An adjustable end stop for cut sheets runs along a rail, and this part connects its carriages to the stop below. The datum is the point midway between two carriages on their upright mounting face. The carriages stand at ±100 mm, each with four M5 threads on 36 × 32 mm. The stop's crosswise plate, 12 mm thick, ends 1.25 mm past the datum, between 132 and 232 mm below it. The lead screw's nut plate, also 12 mm thick, joins the outer face from 8 to 20 mm along and from 26 mm above to 50 mm below. The drive can press 3.6 kN along the rail, acting 407 mm below the datum and 95 mm out. Six a year.

The force acts far below the rail and off to one side, so the hanger is both bent and twisted. A flat 12 mm S235 plate, cut by laser, does the job. Both neighbouring plates are welded to it.

Its head is 290 mm long and spans both carriages, with eight 5.5 mm holes. From there the plate tapers to a foot 70 mm wide, whose straight front edge meets the stop's plate. At the top of that weld the hanger is still 113 mm wide. Bending there is 3,600 × 275 on 12 × 113 mm, or 39 MPa, and the sideways offset adds about 59 MPa of shear from twist.

The head reaches 26 mm above the datum, level with the nut plate. Behind the foot the outline slopes, because the moment falls toward the bottom.

CAD program (OpenSCAD, mm):

```openscad
// Stop hanger. Its origin lies midway between the carriages, on the outer face; y points up, and the carriages bear on z = 12.

$fn = 96;
eps = 0.01;

CLEAR_5 = 5.5;
SHOE = 4;
SHOE_PLAY = 0.25;
STOP_X = 10490;
STOP_Z = 1852;
STOP_PLATE = 12;
STOP_FACE_Z = [1620, 1720];
BLOCK_BOLTS = grid(36, 32);
STOP_PAD = 15;
STOP_BLOCK_X = STOP_X + 30;
STOP_BLOCKS = pair(200);
STOP_HANGER_HALF = 145;
STOP_FACE_X = STOP_X + STOP_PAD + SHOE + SHOE_PLAY;

front = STOP_FACE_X + STOP_PLATE - STOP_BLOCK_X;
low = STOP_FACE_Z[0] - STOP_Z;
half = STOP_HANGER_HALF;
outline = [
    [front, low], [front + 70, low], [half, -60], [half, 26],
    [-half, 26], [-half, -30], [front, -110]
];

// Four holes about a middle.
function grid(dx, dy) = [for (i = [-1, 1], j = [-1, 1]) [i * dx / 2, j * dy / 2]];

function pair(dx, dy = 0) = [[-dx / 2, -dy / 2], [dx / 2, dy / 2]];

difference() {
    linear_extrude(STOP_PLATE)
        polygon(outline);

    for (block = STOP_BLOCKS, bolt = BLOCK_BOLTS)
        translate([block[0] + bolt[0], bolt[1], -eps])
            cylinder(d = CLEAR_5, h = STOP_PLATE + 2 * eps);
}
```
